A six-wheeled robot of about 260 kg has a boxed frame at each end, and each frame needs a floor with closed ends between two welded steel side plates, 305 mm long, with inner faces 346.5 mm apart and lower corners rounded to 5.3 mm. From the middle of the frame's underside (x across, y along), the lid's underside lies 109.6 mm up, and the wheel gearboxes, bolted flat against the side plates, hang down to 4 mm up; one frame also carries a 2.9 kg charger on two M5 screws at x ±20, y 7.5 and an M5 earth stud at x 48, y −77.5, yet one part must serve both frames. It meets mud, stones and rain, must let water out through one-way rubber drain valves for 8 mm holes whichever end is lower, and 60 are needed a year.

Floor and both ends are one sheet of S235, laser-cut and folded to a U, so only the open sides need welding. The U is 305 mm long, 346.5 mm wide and 109.6 mm high.

The gearboxes limit the thickness: 2.66 mm sheet leaves 4 − 2.66 = 1.3 mm beneath them. A fillet weld inside would not fit in that gap, so under the gearboxes the pan is welded to the side plates from outside only. An inside bend radius of one thickness gives 5.3 mm outside, which follows the corners of the side plates.

Two 8 mm drain holes lie 135 mm either side of the middle, close to the end walls, so one is always near the low end. The three 5.5 mm holes for charger and earth are cut in every pan, which keeps it a single part. In the frame without a charger they are plugged.

CAD program (FreeCAD, mm):

```python
"""Tub pan."""

import FreeCAD as App
import Part
from FreeCAD import Vector

SHEET_2_7 = 2.66
SHEET_3_4 = 3.42
PLATE_5 = 4.76
CLEAR = {3: 3.4, 4: 4.5, 5: 5.5, 6: 6.6, 8: 9.0, 10: 11.0}
HALF_WIDTH = 178
FLOOR_Z = 149
INSIDE = HALF_WIDTH - PLATE_5
TUB_FROM, TUB_TO, LID_Z = 260, 565, 262
TUB_LENGTH, TUB_MID, TUB_TOP = TUB_TO - TUB_FROM, (TUB_FROM + TUB_TO) / 2, LID_Z - SHEET_3_4
DRAIN_HOLE = 8
TUB_DRAINS = ((76, -135), (-30, 135))
UNIT_SCREW = 20  # half the distance between the screws of the small bought units
TRANSFORMER_AT = (0, 420)
PAN_EARTH = (48, 335)


def channel(width, height, t, half_length):
    """A sheet bent to a U with an inside radius of t; its back lies on z = 0."""
    w = width / 2
    corners = [(-w, height), (-w, 0), (w, 0), (w, height),
               (w - t, height), (w - t, t), (t - w, t), (t - w, height)]
    points = [Vector(-half_length, y, z) for y, z in corners]
    profile = Part.Face(Part.makePolygon(points + points[:1]))
    shape = profile.extrude(Vector(2 * half_length, 0, 0))
    for z, radius in ((0, 2 * t), (t, t)):
        bends = [e for e in shape.Edges
                 if abs(e.CenterOfMass.x) < 1e-4 and abs(e.CenterOfMass.z - z) < 1e-4]
        shape = shape.makeFillet(radius, bends)
    return shape


def drill(shape, spots, d, depth):
    """Holes that go through the floor."""
    return shape.cut([Part.makeCylinder(d / 2, depth + 2, Vector(x, y, -1)) for x, y in spots])


UNIT_SCREWS = [(-UNIT_SCREW, 0), (UNIT_SCREW, 0)]


def unit_screws(*centres):
    return [(u + du, v) for u, v in centres for du, _ in UNIT_SCREWS]


CHARGER_HOLES = [*unit_screws(TRANSFORMER_AT), PAN_EARTH]

part = channel(TUB_LENGTH, TUB_TOP - FLOOR_Z, SHEET_2_7, INSIDE)
part = drill(part, TUB_DRAINS, DRAIN_HOLE, SHEET_2_7)
part = drill(part, [(x, y - TUB_MID) for x, y in CHARGER_HOLES], CLEAR[5], SHEET_2_7)

result = part
Part.show(result)
```
